A snow blade is set straight or angled by hand, and a sprung pin locks it. Design the pin; ten a year.

Heights are from the lower face of the barrel that guides it. The barrel's bore is 16.3 mm up to height 32, 14 mm up to 52, and 10 mm to its top at 58. The steps face down. The locked plate lies from 0.6 to 6.6 mm below the barrel, with holes of 16.8 mm. Swung against its stop, the plate leaves the hole 0.55 mm off centre, and the pin must still drop in.

A spring, 13 mm outside and 10.6 mm inside, presses the pin down from the step at 52. It is 30 mm long when locked. The knob has an M8 thread 16 mm deep and rests on the barrel's top. Pulling it up 10 mm must free the plate, and there the pin should stop.

Side load at the plate reaches 3.4 kN. Water and salt get into the bore, and paint would jam it.

Bare metal that won't rust fast into its bore is the first need, so I turn the pin from 304 stainless and leave it uncoated.

The body is 16 mm in diameter, 0.3 mm under its bore. It runs from 9 mm below the barrel to 22 mm above its face. The shoulder at 22 seats the spring at its 30 mm length, and after 10 mm of lift it meets the step at 32. The nose is then 1 mm inside the barrel and the plate is free.

A 1.5 mm chamfer on the nose finds a hole that is 0.55 mm off. Full diameter still reaches 7.5 mm down, past the plate's underside at 6.6. There 3.4 kN gives 3,400 / 201 = 17 MPa in shear.

The 8 mm stem passes through the spring and ends at 72 with 14 mm of M8 thread for the knob. It is 50 mm long, so it is turned against a tailstock; the nose is finished in a second set-up.

The model, in CadQuery:

```python
"""Lock pin."""

import cadquery as cq

LOCK_PIN_D = 16
LOCK_STEM_D = 8
LOCK_BODY = 22
LOCK_NOSE = 9
BARREL_HEIGHT = 58
LOCK_TOP = BARREL_HEIGHT + 14

body, stem = LOCK_PIN_D / 2, LOCK_STEM_D / 2
pin = (
    cq.Workplane("XY", origin=(0, 0, -LOCK_NOSE))
    .circle(body)
    .extrude(LOCK_NOSE + LOCK_BODY)
    .faces("<Z")
    .chamfer(1.5)
    .faces(">Z")
    .workplane()
    .circle(stem)
    .extrude(LOCK_TOP - LOCK_BODY)
    .faces(">Z")
    .chamfer(0.8)
)

result = pin
```
